The front of a robot vehicle's top must be closed round the pedestal that carries its arm. Datum: the vehicle's middle at ground level; x across, y forward, z up.

- Pedestal: 160 mm across, upright, at x = 0, y = 285. It moves up to 0.3 mm under load and must not touch.
- Shell: 1.5 mm steel, inner faces at x = ±268.5 and y = 373.5, inner corner radius 68.5 mm. Its top edge is at z = 650 back to front as far as y = 305, then falls to z = 596 at the front.
- A rail lies under the rear edge, top at z = 647, y = 170 to 200. The load deck, 3 mm thick and level with z = 650, begins at y = 194.4.
- Two stop buttons with 40 mm heads and 22 mm bodies, one each side of the pedestal, on the level part; pressed with 100 N.
- 100 a year.

The shell's falling edge asks for a level part and a slope, and one bend of 38° gives both. The sheet is 3 mm DC01, like the deck, so its top is flush while its rear edge rests on the rail. It is laser cut, bent, and welded to the shell with 0.2 mm to spare at the front and sides.

The pedestal's hole is 163 mm across on the level part. On the slope it becomes an ellipse, set 3 mm × tan 38° = 2.4 mm down the slope because the laser cuts square to the sheet and the pedestal stands upright. So the sheet's lower edge, which is the nearer one there, clears the pedestal by 1.5 mm all round. In front it needs that much: a bend 1° too sharp, which a press brake's usual tolerance allows, brings this edge 0.9 mm nearer, and leaves 0.6 mm against 0.3 mm of movement. Set only 1.4 mm down, the ellipse would leave 0.7 mm in front, and with such a bend the sheet would touch.

The hole leaves only about 6 mm of sheet in front, and 8.5 mm behind. Those strips depend on the weld to the shell and on the rail. The buttons sit in 22.3 mm holes at x = ±205, y = 236, beside the pedestal where the sheet is wide.

The model, in build123d:

```python
"""Cowl. The front of the deck, with its slope. Here y points backward, so the brief's y = 285 is -285."""

import math
from build123d import *

ARM_Y = -285
HALF_W, HALF_L, CORNER, SKIN = 270, 375, 70, 1.5
DECK_Z = 650
DECK_T = 3
SLOPE_DROP, COWL_Y = 54, -195
DECK_STOP = (205, -236)
PEDESTAL_D = 160
COWL_GAP = 1.5  # round the pedestal
INNER_W = HALF_W - SKIN
SIDES = (1, -1)  # left and right
ACROSS = Plane.YZ  # sketches in (y, z), thick along +x


def contour(points):
    """The corners of a closed outline, as (u, v, middle of the arc that leads there or None).
    A third number breaks that corner: positive a chamfer, negative a radius."""
    out = []
    for k, (u, v, *size) in enumerate(points):
        if not size or not size[0]:
            out.append((u, v, None))
            continue
        here = Vector(u, v)
        a, b = ((Vector(*points[n % len(points)][:2]) - here).normalized() for n in (k - 1, k + 1))
        half = math.radians(a.get_angle(b)) / 2
        leg = size[0] if size[0] > 0 else -size[0] / math.tan(half)
        middle = here + (a + b).normalized() * (-size[0] * (1 / math.sin(half) - 1))
        start, end = here + a * leg, here + b * leg
        out += [(start.X, start.Y, None), (end.X, end.Y, (middle.X, middle.Y) if size[0] < 0 else None)]
    return out


def outline(points, plane=Plane.XY):
    """A sketch of one closed outline."""
    corners = contour(points)
    with BuildSketch(plane) as sketch:
        with BuildLine():
            for (u0, v0, _), (u, v, middle) in zip(corners[-1:] + corners, corners):
                if middle:
                    ThreePointArc((u0, v0), middle, (u, v))
                elif math.hypot(u - u0, v - v0) > 1e-6:
                    Line((u0, v0), (u, v))
        make_face()
    return sketch.sketch


def folded(path, t, r):
    """The section of a sheet: one face follows the path, the metal lies to its left, and each corner has the inside radius r."""
    points = [Vector(*p) for p in path]
    ways = [(b - a).normalized() for a, b in zip(points, points[1:])]
    near, far = [], []
    for p, a, b in zip(points, ways[:1] + ways, ways + ways[-1:]):
        q, left = p + Vector(-a.Y - b.Y, a.X + b.X) * (t / (1 + a.dot(b))), a.cross(b).Z
        bend = abs(left) > 1e-6
        near.append((p.X, p.Y, -(r + t * (left > 0)) * bend))
        far.append((q.X, q.Y, -(r + t * (left < 0)) * bend))
    return near + far[::-1]


def slab(points, plane, t, mode=Mode.ADD):
    """Extrudes an outline along its plane's normal."""
    extrude(outline(points, plane), amount=t, dir=plane.z_dir, mode=mode)


def pierce(centres, d, plane, t):
    """Round holes, cut through a sheet."""
    add([Solid.make_cylinder(d / 2, t + 2, Plane(plane.from_local_coords((*c, -1)), z_dir=plane.z_dir)) for c in centres], mode=Mode.SUBTRACT)


SLOPE_Y = CORNER - HALF_L
SLOPE = math.degrees(math.atan2(SLOPE_DROP, CORNER - SKIN))

x, r, run = INNER_W - 0.2, CORNER - SKIN - 0.2, math.cos(math.radians(SLOPE))
slope = Plane((0, SLOPE_Y, DECK_Z), (1, 0, 0), (0, -math.sin(math.radians(SLOPE)), run))
hole = PEDESTAL_D / 2 + COWL_GAP
with BuildPart() as cowl:
    slab(folded([(COWL_Y, DECK_Z), (SLOPE_Y, DECK_Z), (SLOPE_Y - r, DECK_Z - r * math.tan(math.radians(SLOPE)))], DECK_T, DECK_T), ACROSS.offset(-x), 2 * x)
    with BuildSketch(slope) as corners:
        for side in SIDES:
            with Locations((side * (x - r / 2 + 1), -r / run / 2 - 4)):
                Rectangle(r + 2, r / run)
        with Locations(*[(side * (x - r), 0) for side in SIDES]):
            Ellipse(r - 0.1, r / run - 0.1, mode=Mode.SUBTRACT)
    extrude(corners.sketch, amount=-DECK_T - 1, mode=Mode.SUBTRACT)
    # The pedestal's hole, square to the sheet: round on the level part, an ellipse on the slope, straight across the bend
    chord = math.sqrt(hole**2 - (ARM_Y - SLOPE_Y - 4) ** 2)
    with BuildSketch(Plane.XY.offset(DECK_Z)) as level:
        with Locations((0, ARM_Y)):
            Circle(hole)
        split(bisect_by=Plane((0, SLOPE_Y + 4, 0), z_dir=(0, 1, 0)))
    extrude(level.sketch, amount=-DECK_T - 1, mode=Mode.SUBTRACT)
    with BuildSketch(slope) as fall:
        # So far down the slope that the sheet's lower edge has the whole gap
        with Locations((0, (ARM_Y - SLOPE_Y) / run - DECK_T * math.tan(math.radians(SLOPE)))):
            Ellipse(hole, hole / run)
        with Locations((0, -4)):
            Rectangle(2 * chord, 200, align=(Align.CENTER, Align.MAX), mode=Mode.INTERSECT)
    extrude(fall.sketch, amount=-DECK_T - 1, mode=Mode.SUBTRACT)
    end, under = slope.from_local_coords((0, -4, 1)), slope.from_local_coords((0, -4, -DECK_T - 1))
    slab([(SLOPE_Y + 4, DECK_Z + 1), (SLOPE_Y - 3, DECK_Z + 1), (end.Y, end.Z), (under.Y, under.Z), (SLOPE_Y + 4, DECK_Z - DECK_T - 2)], ACROSS.offset(-chord), 2 * chord, Mode.SUBTRACT)
    pierce([(side * DECK_STOP[0], DECK_STOP[1]) for side in SIDES], 22.3, Plane.XY.offset(DECK_Z - DECK_T), DECK_T)

result = cowl.part
```
